In a pump's pressure limiter, this piece passes the force of two nested springs to the end of a small spool. The spool's 4 mm stem ends in a 45° cone, whose tip, a flat 1 mm across, stands 3.5 mm out of the floor of an oil-filled, 20 mm chamber at rest and moves 2 mm further. The outer spring measures 18.5 mm outside and 11.1 inside, the inner one 10.5 and 6.3; both are 43 mm long when fitted, and a 3 mm spigot enters them from the far end. Together they push with up to 1.2 kN. The spool tends to chatter, so its motion should be damped here. One is needed for each of 8,000 pumps a year.

A plain steel turning does this job, so I use 11SMnPb30 bar, which cuts fast and needs no hardening for a push of 1.2 kN without sliding.

The flange is 19.6 mm across in the 20 mm chamber. Oil has to squeeze through the 0.2 mm gap whenever the spool moves, and that makes the seat a dashpot. At 4.5 mm the flange is thick enough to hold a conical hollow, 6 mm wide and 3 deep, which centres the seat on the spool's tip. The seat rests 1 mm off the chamber's floor, so the springs always bear on the spool.

Both springs stand on the flange. A 5.7 mm stem guides the inner one with 0.3 mm all round. It is 14.5 mm long and ends 25.5 mm short of the opposite spigot, so the two can't meet.

CAD program (CadQuery, mm):

```python
"""Limiter seat."""

import cadquery as cq

STEM_L = 14.5
SEAT_T = 4.5
SEAT_DIMPLE = 3
FLANGE = 19.6
COIL_OD = 10.5
COIL_WIRE = 2.1

guide_r = COIL_OD / 2 - COIL_WIRE - 0.3
r, end = FLANGE / 2, SEAT_T + STEM_L

# A flange, and a stem that guides the spring.
seat_outline = [(r, 0), (r, SEAT_T), (guide_r, SEAT_T), (guide_r, end - 0.5), (guide_r - 0.5, end)]

seat = (
    cq.Workplane("XZ")
    .polyline([(0, SEAT_DIMPLE), (SEAT_DIMPLE, 0), *seat_outline, (0, end)])
    .close()
    .revolve(360, (0, 0), (0, 1))
)

result = seat
```
